- Seals a flat service plate on the side of a robot's base against dust, oil mist and splashes.
- Datum: the middle of the opening.
- Casting: a milled face 132 × 88 mm with R5 corners, round an opening of 108 × 66 mm with R9 corners.
- Plate: aluminium, 2 mm thick, with the same outline as the milled face.
- Four M4 screws at (±60, ±38) mm clamp the plate. Nothing else limits how far they pull it in. Three of their threaded holes run through the casting's wall into the base; thread locker on the screws seals them.
- The plate comes off for service and goes back on the same seal.
- No load but the clamping.
- Two per robot, 400 a year.

Oil mist and repeated opening call for nitrile rubber in one loose, flat piece. It is closed-cell sponge that takes no more than 35 kPa at a third squeeze. A plotter's knife cuts it from 3 mm sheet, so it needs no tool; a laser won't do, as most such sponge holds PVC, which gives off hydrogen chloride when burnt. Round each screw a steel spacer, 2 mm thick and 8 mm across, stops the plate, so the sponge is squeezed to 2 mm there.

The outline is 131.4 × 87.4 mm, 0.3 mm inside the plate all round, so a gasket laid slightly off doesn't show. The inside follows the opening. That leaves a band 11.7 mm wide at the ends and 10.7 mm along the top and bottom.

The spacers sit in 7.5 mm holes, which grip them, so they stay in the gasket when the plate comes off. They lie outside the sealing path: 7.5 mm of rubber remains between each spacer and the opening's corner. The rubber can't stop a splash that runs in along a thread, so the thread locker is renewed each time the plate goes back on. The holes also keep the gasket in place while the plate goes on.

The squeeze is least midway between the screws, 60 mm from either one on the long sides. Solid nitrile, 1 mm thick, would have none there: 0.2 mm of squeeze takes at least 0.8 MPa, or 8.6 N per mm of band, which would bow the 2 mm plate by about 11 mm, so it would lift and let splashes in. The sponge presses with 0.37 N per mm at most. The plate then bows by 0.5 mm at most, which leaves 0.5 mm of squeeze midway. That is the place to check in a splash test, once the sponge has taken its set.

The base's designer is asked for four spacers per gasket, with a 4.3 mm bore, and for M4 × 10 screws in place of M4 × 8. Through plate and spacer they reach 6 mm into the threads; the shorter ones would reach only 4 mm.

CAD program (CadQuery, mm):

```python
"""Side gasket."""

import cadquery as cq

GASKET = 3  # nitrile sponge, as cut; the spacers let the plate squeeze it to 2
SPACER, SPACER_GRIP = 8, 0.5  # the steel spacer round each screw; its hole is cut this much smaller, to hold it
SIDE_PLATE = (132, 88)
SIDE_SCREWS = (120, 76)
SIDE_WINDOW = (108, 66)


def oblong(size, radius, inset=0.0):
    """A round-cornered plate as thick as the gasket, standing on XY."""
    return (
        cq.Workplane("XY")
        .rect(size[0] - 2 * inset, size[1] - 2 * inset)
        .extrude(GASKET)
        .edges("|Z")
        .fillet(radius - inset)
    )


outer = oblong(SIDE_PLATE, 5, 0.3)
inner = oblong(SIDE_WINDOW, 9)

result = (
    outer.cut(inner)
    .faces(">Z")
    .workplane(origin=(0, 0, GASKET))
    .rarray(*SIDE_SCREWS, 2, 2)
    .hole(SPACER - SPACER_GRIP)
)
```
